- Two walls of a dryer's heater box: the side facing the hopper, and the rear. The whole box hangs from the hopper by the first.
- Datum: the box's upright centreline, and its underside. The box is 162 mm (toward the hopper) × 200 mm outside. The underside of its cap lies at 503.8 mm.
- Front and outer side: a separate folded wall 1.21 mm thick, joined along both upright edges.
- Hanging points on the hopper side: 75 mm to each side of the middle, at 77 and 191 mm height.
- Load: 290 N, 82 mm out from that wall.
- Air hub, up to 88 mm diameter: enters at mid-width, 394 mm up. The box may shift 2 mm round it.
- Cable gland M16: same wall, 76 mm toward the front, 477 mm up.
- Cap screws, 4.2 mm tapping: in the rear wall, 63 mm to each side of the middle, 497.5 mm up.
- Insulated inside. 800 a year.

This wall carries the box, so I make it thicker than its neighbour: 1.9 mm mild steel, laser-cut, folded once and painted. The load's moment is 290 × 0.082 = 24 N m. Over the 114 mm between the rows of hanging points, that pulls about 105 N on each upper one. Studs welded to the face take it, so the sheet needs no holes there.

One fold joins the two walls, and only the two far edges need welding to the neighbouring wall. Each stops 1.21 mm short of the box's outside, so it butts against the inside of the neighbouring wall.

The air hole is 94 mm, at least 3 mm clear of the hub all round, which covers the 2 mm shift. The gland gets a 16.4 mm hole. Two 3.3 mm pilots in the rear wall take the cap's screws. The wall is 502.6 mm high and ends just under the cap.

CAD program (CadQuery, mm):

```python
"""Heater back. The side toward the barrel, and the rear."""

import cadquery as cq

G18 = 1.21
G14 = 1.9
CLEAR = {3: 3.4, 4: 4.5, 5: 5.5, 6: 6.6, 8: 9, 12: 12.5, 16: 16.4, 20: 20.4}  # clearance holes
TAPPING_PILOT = 3.3
INLET_Z = 950
OUTLET_HOLE = 94  # in the heater's wall, which the hub enters
HEATER_W = 162
HEATER_D = 200
HEATER_Z, HEATER_TOP = 556, 1061
HEATER_H = HEATER_TOP - 2 * G18 - HEATER_Z
CAP_SCREWS = 126
CAP_SCREW_DROP = 7.5
CONDUIT_Y, CONDUIT_Z = -76, 1033

BOX_X = HEATER_W / 2
BOX_Y = HEATER_D / 2
CAP_PILOTS = [(s * CAP_SCREWS / 2, HEATER_TOP - HEATER_Z - CAP_SCREW_DROP) for s in (-1, 1)]

part = (
    cq.Workplane("XY")
    .polyline([
        (BOX_X - G18, BOX_Y),
        (-BOX_X, BOX_Y),
        (-BOX_X, G18 - BOX_Y),
        (G14 - BOX_X, G18 - BOX_Y),
        (G14 - BOX_X, BOX_Y - G14),
        (BOX_X - G18, BOX_Y - G14),
    ])
    .close()
    .extrude(HEATER_H)
)
part = part.edges(cq.selectors.NearestToPointSelector((G14 - BOX_X, BOX_Y - G14, HEATER_H / 2))).fillet(G14)
part = part.edges("|Z and <X and >Y").fillet(2 * G14)

cap_pilots = cq.Workplane("XZ").pushPoints(CAP_PILOTS).circle(TAPPING_PILOT / 2).extrude(-BOX_Y)
outlet = cq.Workplane("YZ").center(0, INLET_Z - HEATER_Z).circle(OUTLET_HOLE / 2).extrude(-BOX_X)
conduit = cq.Workplane("YZ").center(CONDUIT_Y, CONDUIT_Z - HEATER_Z).circle(CLEAR[16] / 2).extrude(-BOX_X)

result = part.cut(cap_pilots).cut(outlet).cut(conduit)
```
